A robot's low lidar looks out through a slot round its front. This part closes the slot's left rear side and hides the drive wheel behind it.

Datum in mm: the floor under the drive axle, x right, y forward, z up.

- Lidar at (0, 342). It sees 135° to each side of straight ahead, and nothing may stand in that view.
- Slot roof: aluminium sheet, underside at z 196.
- Slot floor: a plastic cover, level at z 134 as far as x −225, then sloping down to z 80 near x −280.
- Outer cover: inner face at x −278.1, and the visible slot ends at y 65.
- Drive tyre: Ø140, shoulders rounded to R7, x −199 to −249, axle at y 0, z 70; it rises by up to 12 and swings about 2 forward as it does.
- It carries only its own weight. Dry, indoors.
- 300 a year.

The lidar's rearmost ray leaves at 45° behind the side. The wall runs just behind that ray, from (−36, 300) to (−255, 65), and clears it by 6 in y at the inner end and 22 at the outer. One fold then turns the last 23 mm straight out to the flank, 0.3 short of the cover.

Out there the view isn't free. The ray passes the wall's tip at y 64.2, 0.8 behind its face, and the cover's outer corner, at x −280, at y 62, 3 behind its edge. Together they take the last 0.3° of the view. Setting the wall back wouldn't free it, as the cover's edge would still be there. So the designer of the lidar's hanger is asked to move the lidar 4 forward, to y 346: the ray then passes 3.2 ahead of the wall's tip and 1 ahead of the cover's corner, and the wall keeps its shape. The lidar's base, 68 square, then reaches y 380, 1 past the end of the roof sheet's notch for the hanger's foot. Foot and notch therefore have to grow 4 forward too, and the notch is asked of the roof's designer. Until the lidar has moved, the view stays 0.3° short.

It is laser cut from 1.9 mm 5052 and folded once, since this alloy bends and welds well. It is welded to the roof sheet and powder coated with it.

The lower edge follows the plastic cover and stays 2 to 3 below its surface, so no gap shows. It is at z 131 along most of the wall, falls to 101 at the fold and reaches 78 at the flank. A wall that stayed at 78 all along would pass the tyre with less than 2 mm to spare, so only the part outside the tyre goes that low.

The part in CadQuery (millimetres):

```python
"""Left slot wall. One side of the V behind the low lidar, drawn down from the slot's roof: z = 0 is the roof's underside, 196 above the floor."""

from math import atan2, cos, degrees, radians, sin
import cadquery as cq

SKIN = 1.9
WIDTH = 560
SIDE = WIDTH / 2
SLOT = 196
SEAM = 65
GAP = 0.3
SLOT_KNEE, SLOT_APEX = (255, SEAM), (36, 300)
SLOT_WALL_FOOT, SLOT_WALL_KNEE, SLOT_WALL_TOE = 131, 101, 78  # heights of the lower edge above the floor; it follows the plastic cover's slope
SLOT_WALL_LEVEL, SLOT_WALL_RAMP = 1, 43  # from the knee: the edge is level across the bend, then rises


def polar(start, length, angle):
    return start[0] + length * cos(radians(angle)), start[1] + length * sin(radians(angle))


def beside(path, by):
    """The polyline that runs to the left of path, by that much."""
    ways = [atan2(b[1] - a[1], b[0] - a[0]) for a, b in zip(path, path[1:])]
    points = []
    for p, a, b in zip(path, ways[:1] + ways, ways + ways[-1:]):
        k = by / (1 + cos(b - a))
        points.append((p[0] - k * (sin(a) + sin(b)), p[1] + k * (cos(a) + cos(b))))
    return points


def folded(path, t, height):
    """A bent sheet with sharp bends: path is one face, and the metal lies to its left."""
    return cq.Workplane("XY").polyline(path + beside(path, t)[::-1]).close().extrude(height)


SLOT_LINE = [SLOT_APEX, SLOT_KNEE, (SIDE - SKIN - GAP, SEAM)]

apex, knee, end = SLOT_LINE
way = degrees(atan2(apex[1] - knee[1], apex[0] - knee[0]))
slant = cq.Plane(
    origin=(*knee, -SLOT),
    xDir=(*polar((0, 0), 1, way), 0),
    normal=(*polar((0, 0), 1, way - 90), 0),
)
level = knee[0] + SLOT_WALL_LEVEL

# The sheet, and below it the level strip across the bend
wall = folded([end, knee, apex], SKIN, SLOT_WALL_FOOT - SLOT)
wall = wall.union(
    folded([(level, SEAM), knee, polar(knee, SLOT_WALL_LEVEL, way)], SKIN, SLOT_WALL_KNEE - SLOT)
)

# The lower edge rises along the slanted side
wall = wall.union(
    cq.Workplane(slant)
    .polyline([
        (SLOT_WALL_LEVEL, SLOT_WALL_KNEE),
        (SLOT_WALL_RAMP, SLOT_WALL_FOOT),
        (SLOT_WALL_LEVEL, SLOT_WALL_FOOT),
    ])
    .close()
    .extrude(-SKIN)
)

# and drops towards the toe
wall = wall.union(
    cq.Workplane("XZ", origin=(0, SEAM, -SLOT))
    .polyline([
        (level, SLOT_WALL_KNEE),
        (end[0], SLOT_WALL_TOE),
        (end[0], SLOT_WALL_FOOT),
        (level, SLOT_WALL_FOOT),
    ])
    .close()
    .extrude(SKIN)
)

# Round the bend, inside and outside
bend_z = (SLOT_WALL_KNEE - SLOT) / 2
outer = beside([end, knee, apex], SKIN)[1]
for corner, radius in ((knee, SKIN), (outer, 2 * SKIN)):
    wall = (
        wall.edges("|Z")
        .edges(cq.selectors.NearestToPointSelector((*corner, bend_z)))
        .fillet(radius)
    )

# Turn the right-hand piece into the left-hand one
result = wall.mirror("YZ")
```
